The frame of our welding turntable has walls on three sides. The fourth stays open so that a gearbox can slide in, and there the deck needs support from below. Design the rib that bridges this opening. Two are fitted per machine, 120 a year.

Measure from the table's axis (x = 0) and the deck's underside. The deck is 20 thick and ends at x = 300. The side walls' inner faces are 580 apart. The ribs' near faces lie at x = 190 and x = 240, under a slewing ring with a ball track 560 across.

With 5 t placed 200 off centre toward the opening, the nearest quarter of the ring presses with 49 / 56 x 14 balls x 2.29 = 28 kN. It acts over the middle 400, and mostly on the outer rib.

Bolt heads on the gearbox pass beneath; their tops are 54 below the deck.

The outer rib may have to carry nearly all of the 28 kN across a 580 gap, in very little height. A flat bar on edge, welded to the deck and to both walls, does that. The deck then works as its upper flange.

The bar is 50 deep and 20 thick. The gearbox's bolt heads allow 54, so 4 stays free when the box slides in.

Taken as simply supported, the bending moment is 14 kN x 0.19 m = 2.66 kN m. Rib and a 60 wide strip of deck together have a section modulus of about 20,800 mm³, which gives 128 N/mm² against a yield of 225. The welded ends and the bearing seat above, left out here, lower that.

S235 flat bar comes in this section, so the only work is a saw cut at each end, to 580. It needs no holes. It is welded in and painted with the frame.

The model, in CadQuery:

```python
"""Deck rib. Two bridge the frame's open side under the bearing seat.

Drawn about itself, not from the table's axis: x runs along the bar from its middle, y up from its lower edge
to the deck's underside at y = 50, and z from its near face outward, toward the opening.
"""

import cadquery as cq

PLATE_T = 20
FRAME_W = 620
WALL_GAP = FRAME_W - 2 * PLATE_T
RIB_H = 50

result = cq.Workplane("XY").box(WALL_GAP, RIB_H, PLATE_T, centered=(True, False, False))
```
